A child may hold a walking toy's leg, so its output gear must slip on the cross shaft at 0.12 to 0.18 N m. This part links the two. Z runs along the 3 mm square steel shaft from the toy's mid-plane.

Gearbox walls with 8.1 mm bores stand at Z −18 to −16.5 and 16.5 to 18. The gear has an 8.1 mm bore and lies at Z 2.6 to 6.6. Its upper face has six pockets with 30° flanks, 0.85 mm deep, from the bore out to a radius of 5.75 mm. A 24 N spring pushes it up from a washer, 8 × 14 × 0.5 mm, on a DIN 6799 clip of size 6 whose lower face is at Z −16.1.

Eccentrics meet the part's ends at Z ±18.3. Each has a 4.2 mm hole, 4.8 mm off axis, and the two must stand a quarter turn apart. It runs greased; 100,000 a year are made.

The gear has to slide along the axis to slip. If it slid on the square shaft under torque, friction there would upset the slip point, so it slides on a round 7.9 mm sleeve instead. The sleeve runs through the whole gearbox and is also the shaft's bearing.

A 12 mm flange at Z 6.6 carries two ramps, 0.8 mm high, that sit in the gear's pockets. The clip's groove takes the other end of the spring, so the 24 N stays inside this part and never loads the gearbox. The groove leaves 18.8 mm² round the square bore, which is 1.3 MPa.

An 11 mm collar stops 0.15 mm short of the upper wall and limits end play. A tab on each end enters its eccentric's hole, the two 90° apart, so neither eccentric can be pressed on wrongly.

It is moulded in acetal for low friction. The mould parts along the axis; two slides form the square bore and tabs.

The model, in OpenSCAD:

```openscad
// Clutch dog. A sleeve through the whole gearbox, on the square shaft. Its flange and the clip in its groove take the spring's thrust between them.
// The output gear rides off its ramps at 0.12 to 0.18 N m; nothing has to slide on the square for that, so it slips dry too.

$fn = 96;
eps = 0.01;

REACH = 75;  // the tools for bore and groove run this far, past the part's ends
SQUARE = 3;
LAG = [[1, 0], [-1, 90]];
PLAY = 0.2;
CASE = 18;
CASE_WALL = 1.5;
INNER_LAYER = CASE + 0.3;  // the sleeve's ends, where the eccentrics meet it
CLOCK_AT = 4.8;
CLOCK_HOLE = 4.2;
WHEEL_TOPS = [6.6, 9.8, 12.9, 16];
CLUTCH_HIGH = 0.8;
CLUTCH_FLANK = 30;
CLUTCH_RING = [3.8, 6];
CLUTCH_FLANGE = 2.2;
HUB = 8;
HUB_COLLAR = 11;
CLIP_GROOVE = 6;
CLIP_THICK = 0.7;
CLIP_FACE = CASE_WALL + 0.4 - CASE;

sleeve = HUB - PLAY / 2;
face = WHEEL_TOPS[0];

function polar(r, angle) = [r * cos(angle), r * sin(angle)];

// A round pin along Z, d across.
module pin(d, z0, z1, at = [0, 0])
    translate([at[0], at[1], min(z0, z1)])
        cylinder(d = d, h = abs(z1 - z0));

// Face teeth that hang from Z = 0, the first along Y.
module clutch_ramps(count) {
    inner = CLUTCH_RING[0];
    outer = CLUTCH_RING[1] - 0.3;
    root = 3.4 / 2;
    tip = root - CLUTCH_HIGH / tan(CLUTCH_FLANK);
    for (k = [0 : count - 1])
        rotate(90 + k * 360 / count)
            translate([inner, 0, 0])
                rotate([90, 0, 90])
                    linear_extrude(outer - inner)
                        polygon([
                            [-root, eps], [-root, 0], [-tip, -CLUTCH_HIGH],
                            [tip, -CLUTCH_HIGH], [root, 0], [root, eps]
                        ]);
}

module chamfered_sleeve(c = 0.3)
    hull() {
        pin(sleeve - 2 * c, -INNER_LAYER, INNER_LAYER);
        pin(sleeve, -INNER_LAYER + c, INNER_LAYER - c);
    }

module clip_groove()
    difference() {
        pin(2 * HUB, CLIP_FACE, CLIP_FACE + CLIP_THICK + 0.05);
        pin(CLIP_GROOVE, -REACH, 0);
    }

difference() {
    union() {
        difference() {
            chamfered_sleeve();
            clip_groove();
        }
        pin(2 * CLUTCH_RING[1], face, face + CLUTCH_FLANGE);
        translate([0, 0, face]) clutch_ramps(2);
        pin(HUB_COLLAR, CASE - CASE_WALL - 1.6, CASE - CASE_WALL - 0.15);
        for (tab = LAG) {  // a tab for each eccentric
            z0 = tab[0] * (INNER_LAYER - 1);
            z1 = tab[0] * (INNER_LAYER + 1.5);
            intersection() {
                pin(CLOCK_HOLE - PLAY, z0, z1, polar(CLOCK_AT, -tab[1]));
                pin(sleeve - 0.1, z0, z1);
            }
        }
    }
    cube([SQUARE + 0.08, SQUARE + 0.08, 2 * REACH], center = true);
}
```
